This is the last pinion before a servo's output, and the hardest loaded: 547 N at the teeth when the servo stalls, for 2 s at most, and 192 rpm when it runs free.

It meshes with the output gear of 43 teeth, module 0.6, 20°, shift −0.3, 17.7 mm away. It turns on a hardened shaft of 2.97 mm, greased, and goes round as one with a steel wheel of 10 mm bore and 3 mm thickness, which brings 2.8 N·m.

Along the shaft, measured from the end of the gear below: output teeth from 0.1 to 5.5, wheel from 6.2 to 9.2, and a brass bush's face at 9.3. Allow 0.1 mm of end play at both ends. The shop can't grind bores under 3 mm. One per servo, 20,000 a year.

Sixteen teeth follow from the centres: 2 × 17.7 / 0.6 less 43. A shift of +0.3 thickens them at the root and matches the output gear. The force over 5.4 × 0.6 mm is 169 MPa, about 500 at the root with a form factor near 3, so the steel is 16MnCr5, case-hardened.

Pinion and wheel are separate pieces because a hob couldn't run out against a 26 mm wheel in the 0.7 mm between it and the output's teeth. The teeth are hobbed along the full 9.1 mm, then turned down to 10.03 mm over the last 3. That lies between tip and root, 11.2 and 8.5 mm, so tooth stumps remain as a serrated seat, pressed into the wheel with 0.03 mm of interference. The step behind it is the wheel's shoulder.

The bore is ground to 3 mm, 0.03 over the shaft, and runs the whole length, which keeps the gear from tilting.

The part in FreeCAD (millimetres):

```python
"""Third pinion, drawn upside down: Z = 0 is the wheel's end, 9.2 mm above the gear below, and Z runs down toward that gear."""

import FreeCAD as App
import Part
from FreeCAD import Vector
from math import acos, cos, pi, radians, sin, tan


class Gear:
    """Involute spur teeth; the profile shift is in modules."""

    def __init__(self, module, teeth, shift=0):
        self.module = module
        self.teeth = teeth
        self.shift = shift

    @property
    def pitch_d(self):
        return self.module * self.teeth

    @property
    def tip_d(self):
        return self.pitch_d + 2 * self.module * (1 + self.shift)

    @property
    def root_d(self):
        return self.pitch_d - 2 * self.module * (1.25 - self.shift)

    @property
    def half_pitch(self):
        return 180 / self.teeth


LEAD_IN = 0.3
THIRD_PINION = Gear(0.6, 16, 0.3)
PRESSURE_ANGLE, BACKLASH = 20, 0.025  # backlash comes off each tooth
WHEEL_GAP = 0.5
FIRST_Z, TRAIN_TOP = 38.2, 51.2
FIRST_WHEEL_T, SECOND_WHEEL_T, THIRD_WHEEL_T = 1.2, 1.7, 3
SECOND_Z = FIRST_Z + FIRST_WHEEL_T + WHEEL_GAP
THIRD_Z = SECOND_Z + SECOND_WHEEL_T + WHEEL_GAP
THIRD_PINION_L = TRAIN_TOP - THIRD_Z
THIRD_SEAT_D = 10
PRESS = 0.03
JOURNAL_D = 3  # the smallest bore that can be ground


def polar(r, angle):
    return Vector(r * cos(angle), r * sin(angle), 0)


def bore(d, z0, z1, lead=LEAD_IN):
    """What a round hole takes away, from its mouth at z0, with a lead-in, to z1."""
    way = 1 if z1 > z0 else -1
    return turned([(0, z0), (d + 2 * lead, z0), (d, z0 + way * lead), (d, z1), (0, z1)])


def turned(profile):
    """A solid of revolution about Z from (diameter, z) corners."""
    points = [Vector(d / 2, 0, z) for d, z in profile]
    face = Part.Face(Part.makePolygon(points + points[:1]))
    return face.revolve(Vector(0, 0, 0), Vector(0, 0, 1), 360)


def teeth(gear):
    """The gear's outline, with a tooth on +X and rounded roots."""
    angle, step = radians(PRESSURE_ANGLE), 2 * pi / gear.teeth
    base, root, tip = gear.pitch_d / 2 * cos(angle), gear.root_d / 2, gear.tip_d / 2
    foot = max(base, root + 0.3 * gear.module)
    thickness = gear.module * (pi / 2 + 2 * gear.shift * tan(angle)) - BACKLASH

    def half(r):
        roll = acos(min(base / r, 1))
        return thickness / gear.pitch_d + tan(angle) - angle - tan(roll) + roll

    flank = [(r, half(r)) for r in (foot, (foot + tip) / 2, tip)]
    arcs = [[(r, -a) for r, a in flank], [(tip, side * half(tip)) for side in (-1, 0, 1)], flank[::-1],
            [(foot, half(foot)), (root, step / 2), (foot, step - half(foot))]]
    edges = [Part.Arc(*[polar(r, k * step + a) for r, a in arc]).toShape() for k in range(gear.teeth) for arc in arcs]
    return Part.Face(Part.Wire(edges))


gear = THIRD_PINION
length = THIRD_PINION_L
bore_d = JOURNAL_D
seat_d = THIRD_SEAT_D
seat_l = THIRD_WHEEL_T

part = teeth(gear).extrude(Vector(0, 0, length))

seat, rim = seat_d + PRESS, gear.tip_d + 1
ring = turned([(seat - LEAD_IN, 0), (rim, 0), (rim, seat_l), (seat, seat_l), (seat, LEAD_IN)])
ring.rotate(Vector(0, 0, 0), Vector(0, 0, 1), gear.half_pitch)  # its seam falls between two teeth
part = part.cut(ring)

part = part.cut(bore(bore_d, 0, length))

result = part
Part.show(result)
```
